To aim a telescope mount at true north, its turntable is nudged round by two opposed M8 hand screws that push on a tang, and this part holds those screws. Take the bottom middle of the base plate's south face as datum: the face is 17 mm high with M6 threads, 14 mm deep, 36 mm to each side and 8.5 mm up; the tang is 20 mm wide, lies 29 to 41 mm up, reaches 29 mm out from the face and swings 8.5 mm each way at its tip. The screws act 18 mm out and 35 mm up, with up to 600 N, outdoors under a dome. Yearly need: 120.

The tang has to swing between the two screws, so the part is a fork: 100 mm wide, 48 mm high and 32 mm deep, with a 44 mm gap. The tang's corner reaches 18.5 mm from the middle, which leaves 3.5 mm each side. The gap's floor is 21 mm up, 8 mm under the tang.

Each ear is 28 mm thick, so an M8 screw has 3.5 diameters of thread and rocks little. At the ear's root, 600 N × 14 mm gives only 2 MPa.

It is milled from 6061-T6. The fork is one profile cut from the outer face, with 2 to 5 mm corner radii, and both screw threads lie on one line, tapped from the ends. Two M6 screws sit in 14 mm deep counterbores; 18 mm of metal stays under their heads, so a 30 mm screw enters the base by 12.

CAD program (CadQuery, mm):

```python
"""Azimuth block. Stands on the base's south edge; its two ears carry the push screws."""

import cadquery as cq

CLEARANCE = {3: 3.4, 4: 4.5, 5: 5.5, 6: 6.6, 8: 9, 10: 11, 16: 18}
HEAD_ROOM = {3: 6.5, 4: 8, 5: 9.5, 6: 11, 8: 14, 10: 17}
FOOT_T = 15
FOOT_Z = 253
PIER_L = 548
PIER_TOP_T = 12
PIER_Z = FOOT_Z + FOOT_T
BASE_W = 330
BASE_T = 17
BASE_Z = PIER_Z + PIER_L + PIER_TOP_T
PUSH_X, PUSH_Z, PUSH_BLOCK_W, PUSH_GAP, PUSH_SCREWS_Y = 183, 863, 100, 44, 36
SMALL_KNOB_THREAD = 8


depth, top, half, gap = 32, PUSH_Z - BASE_Z + 13, PUSH_BLOCK_W / 2, PUSH_GAP / 2

slot = (
    cq.Workplane("XY", origin=(0, 0, BASE_T + 4))
    .box(depth, 2 * gap, top - BASE_T - 4, centered=(False, True, False))
    .edges("|X and <Z")
    .fillet(5)
)

fork = (
    cq.Workplane("XY")
    .box(depth, 2 * half, top, centered=(False, True, False))
    .edges("|X and >Z")
    .fillet(5)
    .edges("|X and <Z")
    .fillet(3)
    .cut(slot)
)
fork = (
    fork.edges("|X")
    .edges(cq.selectors.BoxSelector((0, -gap - 1, top - 1), (depth, gap + 1, top + 1)))
    .fillet(2)
)

fork = (
    fork.faces(">X")
    .workplane(origin=(depth, 0, BASE_T / 2))
    .pushPoints([(PUSH_SCREWS_Y, 0), (-PUSH_SCREWS_Y, 0)])
    .cboreHole(CLEARANCE[6], HEAD_ROOM[6], 14)
)
fork = (
    fork.faces(">Y")
    .workplane(origin=(PUSH_X - BASE_W / 2, half, PUSH_Z - BASE_Z))
    .hole(SMALL_KNOB_THREAD)
)

result = fork
```
